A locked toggle link pushes sideways on this pin with up to 4.2 kN, and two rollers at its ends pass the force to the clamp's housing. Positions are from the middle plane, in mm.
- Link: bush of 8 bore, from −3 to 3.
- Clevis cheeks: 3.2 to 5.5 on each side, with 8.03 holes.
- Needle cages without inner rings: 8 inside, 5.7 to 13.5 on each side. Their rollers take half the load each.
- Housing walls: 13.8 on each side, closed during use.
- The pin goes in from one side, when the link already lies in the clevis, and must come out again for repair.
- Greased once at assembly; 600 pins a year.

The needles run straight on the pin, so it must be a bearing race as well as a beam. That decides the material: 100Cr6, turned to length, hardened, and ground centreless to 8 mm over its whole length.

As a beam it carries 2.1 kN at each roller, 9.6 mm from the middle, against the link's 6 mm wide bush. The bending at the middle is 2,083 × 8.1/50.3 = about 340 MPa, which hardened bearing steel bears well.

I leave out heads, grooves and rings. The housing's walls are 27.6 mm apart, and a pin of 27.2 mm floats between them with 0.4 mm of play. A plain pin can also be slid in and out by hand. Chamfers of 0.3 mm at both ends lead it through link and cages.

The model, in CadQuery:

```python
"""Roller pin."""

import cadquery as cq

LEAD = 0.3  # lead-in of pins, bushes and seats
CHANNEL_DEPTH = 13.8
PIN_D, PIN_END_PLAY = 8, 0.2  # h5, as a raceway for needles; the roller pin floats between the shells

pin = (
    cq.Workplane("XY")
    .circle(PIN_D / 2)
    .extrude(CHANNEL_DEPTH - PIN_END_PLAY, both=True)
    .faces("<Z or >Z")
    .edges()
    .chamfer(LEAD)
)

result = pin
```
